Grease from a wrist's bevel gears must not reach the cable way through its middle. The way needs a fixed wall there, on which a seal can run. Distances are along the tool axis, forward from the wrist's bend axis.

The wrist body has a bore of 47.2 mm from 6 to 12 mm to hold the part. From about 16 mm on, the gear and the flange shaft turn round it with a bore of 47.8 mm. The shaft narrows to 45 mm at 30.5 mm. An X-ring, 47.35 mm bore and 1.78 mm cord, turns with them in a groove from 24.6 to 27 mm, whose root is 50.3 mm across. Top speed is 117 rpm. The way should stay as wide as the shaft's 45 mm. We build 1,000 wrists a year.

Everything here is a matter of a thin wall that stays round, so the part is a turned ring in aluminium 6061-T6.

The outside is 47.27 mm over its whole length. That gives 0.07 mm of press in the body's bore and about 0.26 mm of air inside the turning parts. In its groove the X-ring is squeezed from 1.78 to about 1.5 mm, or 15%.

The bore is 45 mm, flush with the shaft's, which leaves a wall of 1.1 mm.

It runs from 6.5 to 30 mm. That puts 5.5 mm in the press seat, carries the wall 3 mm past the seal, and leaves 0.5 mm before the shaft's step.

The seal rubs at only 0.29 m/s, but bare aluminium would still wear. Hard anodising gives it a hard track. The 47.27 mm is the size over the coat: a coat 0.04 mm thick adds about 0.04 mm to the diameter, so the outside is turned that much smaller. Chamfers at both ends lead the part into its seat and the seal over its edge.

The model, in build123d:

```python
"""Liner."""

import math
from collections import namedtuple
from build123d import *

PASSAGE = 45
LEAD = 0.5
SLIP = 0.04
PRESS = 0.07
BACKLASH = 0.12
PITCH = {3: 0.5, 4: 0.7, 5: 0.8, 6: 1, 8: 1.25, 10: 1.5, 12: 1, 34: 1.5, 55: 1}  # fine from M12 on
FORE = (1, 0, 0)
LEFT = (0, 1, 0)
UP = (0, 0, 1)


def on(at, way, spin=0):
    """A frame at a point, with its Z along way."""
    across = LEFT if abs(Vector(way).X) > 0.99 else FORE
    return Plane(at, x_dir=across, z_dir=way).location * Rot(0, 0, spin)


def spot(frame, *point):
    return tuple((frame * Pos(*point)).position)


def heading(frame, way=UP):
    return tuple(Vector(spot(frame, *way)) - frame.position)


def polar(radius, angle):
    return radius * math.cos(math.radians(angle)), radius * math.sin(math.radians(angle))


def rounded(corners):
    """Each corner (u, v, radius) as its arc's start, middle and end; a sharp corner is one point."""
    arcs = []
    for k, corner in enumerate(corners):
        here = Vector(corner[:2])
        if len(corner) < 3 or not corner[2]:
            arcs.append([here])
            continue
        back, ahead = ((Vector(corners[(k + step) % len(corners)][:2]) - here).normalized() for step in (-1, 1))
        half = math.acos(back.dot(ahead)) / 2
        run, sag = corner[2] / math.tan(half), corner[2] / math.sin(half) - corner[2]
        arcs.append([here + back * run, here + (back + ahead).normalized() * sag, here + ahead * run])
    return arcs


def outline(plane, corners):
    """A sketch of a polygon with rounded corners."""
    arcs = rounded(corners)
    with BuildSketch(plane) as sketch:
        with BuildLine():
            for arc, following in zip(arcs, arcs[1:] + arcs[:1]):
                if len(arc) == 3:
                    ThreePointArc(*arc)
                if (following[0] - arc[-1]).length > 1e-6:
                    Line(arc[-1], following[0])
        make_face()
    return sketch.sketch


def spin(corners, frame=Location(), mode=Mode.ADD):
    """Revolves corners (radius, z) about the frame's Z."""
    revolve(outline(Plane(frame * Plane.XZ.location), corners), Axis(frame.position, heading(frame)), mode=mode)


def cutter(cut):
    """What a cut takes away."""
    if cut.kind == "pocket":
        return [Solid.extrude(face, Vector(cut.way) * cut.depth) for face in cut.more().faces()]
    if cut.kind == "notch":
        inner, outer = map(Vector, cut.spots)
        with BuildSketch(Plane((inner + outer) / 2, x_dir=outer - inner, z_dir=cut.way)) as slot:
            SlotCenterToCenter((outer - inner).length, cut.d)
        return [Solid.extrude(slot.sketch.face(), Vector(cut.way) * -cut.depth)]
    r, hollow = cut.d / 2, cut.more / 2 * (cut.kind in ("spigot", "groove"))
    if hollow:
        wall = [(r, 0), (r, -cut.depth)]
    elif cut.kind == "tap":
        core = r - PITCH[cut.d] / 2
        wall = [(r, 0), (r, -cut.depth), (core, -cut.depth), (core, -cut.more)]
    else:
        wall = [(r + cut.more, 0), (r, -cut.more), (r, -cut.depth)][not cut.more:]
    if cut.kind == "ream":
        wall += [(r - 0.1, -cut.depth), (r - 0.1, -cut.depth - 1)]
    point = r * math.tan(math.radians(20)) * (cut.kind == "ream")
    with BuildPart() as tool:
        spin([(hollow, 0), *wall, (hollow, wall[-1][1] - point)])
    return [tool.part.solid().moved(on(at, cut.way)) for at in cut.spots]


def machine(cuts):
    for cut in cuts:
        add(cutter(cut), mode=Mode.SUBTRACT)


Turned = namedtuple("Turned", "outside bore start lead grooves", defaults=[(), 0, LEAD, ()])  # steps: diameter, where it ends


def contour(turned, inside=False):
    """Radius and z along the outside or the bore, with a chamfer on every standing corner; a step with a third entry is a cone from that diameter."""
    steps, out = (turned.bore, -1) if inside else (turned.outside, 1)
    if not steps:
        return [(0, turned.start), (0, turned.outside[-1][1])]
    points, z = [], turned.start
    for k, (d, end, *cone) in enumerate(steps):
        before = out * (d - steps[k - 1][0]) / 2 if k else math.inf
        after = out * (d - steps[k + 1][-1 if len(steps[k + 1]) > 2 else 0]) / 2 if k + 1 < len(steps) else math.inf
        first, last = (0 if cone else min(turned.lead, max(step, 0) / 2) for step in (before, after))
        points += [((cone or [d])[0] / 2 - out * first, z)] + [(d / 2, z + first)] * bool(first)
        points += [(d / 2, end - last)] * bool(last) + [(d / 2 - out * last, end)]
        z = end
    return [p for k, p in enumerate(points) if not k or p != points[k - 1]]


def turn(turned):
    spin(contour(turned) + contour(turned, inside=True)[::-1])
    for root, top, start, width in turned.grooves:
        spin([(root / 2, start), (top / 2, start), (top / 2, start + width), (root / 2, start + width)], mode=Mode.SUBTRACT)


def gap_flank(module, teeth, radii, backlash=BACKLASH):
    """Points of one flank of a tooth gap that lies on +X: 20 degree involute. Each flank of a mesh gives a quarter of its backlash."""
    pitch_r, pressure = module * teeth / 2, math.radians(20)
    points = []
    for radius in radii:
        roll = math.acos(min(pitch_r * math.cos(pressure) / radius, 1))
        angle = math.pi / 2 / teeth + backlash * module / 4 / pitch_r + math.tan(roll) - roll - math.tan(pressure) + pressure
        points.append(polar(radius, math.degrees(angle)))
    return points


def gap_sketch(plane, flank):
    other = [(u, -v) for u, v in flank]
    with BuildSketch(plane) as sketch:
        with BuildLine():
            for side in (flank, other):
                ThreePointArc(*side[-3:])
            Polyline(*flank[-3::-1], *other[:-2])
            Polyline(flank[-1], (flank[-1][0] + 1, 0), other[-1])
        make_face()
    return sketch.sketch


def cut_teeth(spur):
    pitch_r = spur.module * spur.teeth / 2
    root, tip, base = pitch_r - 1.25 * spur.module, pitch_r + 1.05 * spur.module, pitch_r * math.cos(math.radians(20))
    foot = max(root, base)
    radii = [root] * (base > root) + [foot, foot + 0.4 * (tip - foot), tip]
    gap = gap_sketch(Plane.XY.offset(spur.start), gap_flank(spur.module, spur.teeth, radii)).face()
    extrude([gap.rotate(Axis.Z, 360 * (k + 0.5) / spur.teeth) for k in range(spur.teeth)], spur.end - spur.start, UP, mode=Mode.SUBTRACT)


def keyway_to(servo):
    """DIN 6885 hub depth, from the axis."""
    return servo.shaft / 2 + servo.key / 2 - 0.2


def cut_keyway(servo, start, end):
    with Locations((0, 0, start)):
        Box(keyway_to(servo), servo.key + SLIP, end - start, align=(Align.MIN, Align.CENTER, Align.MIN), mode=Mode.SUBTRACT)


LINER_D = 47.2
RING_SEAT_X = 27
LINER_END = RING_SEAT_X + 3
LINER = Turned([(LINER_D + PRESS, LINER_END)], [(PASSAGE, LINER_END)], 6.5, 0.4)  # the bore seal runs on it
turned = LINER
cuts = ()
spur = None
keyed_for = None

with BuildPart() as part:
    turn(turned)
    machine(cuts)
    if keyed_for:
        cut_keyway(keyed_for, turned.start, turned.outside[-1][1])
    if spur:
        cut_teeth(spur)

result = part.part
```
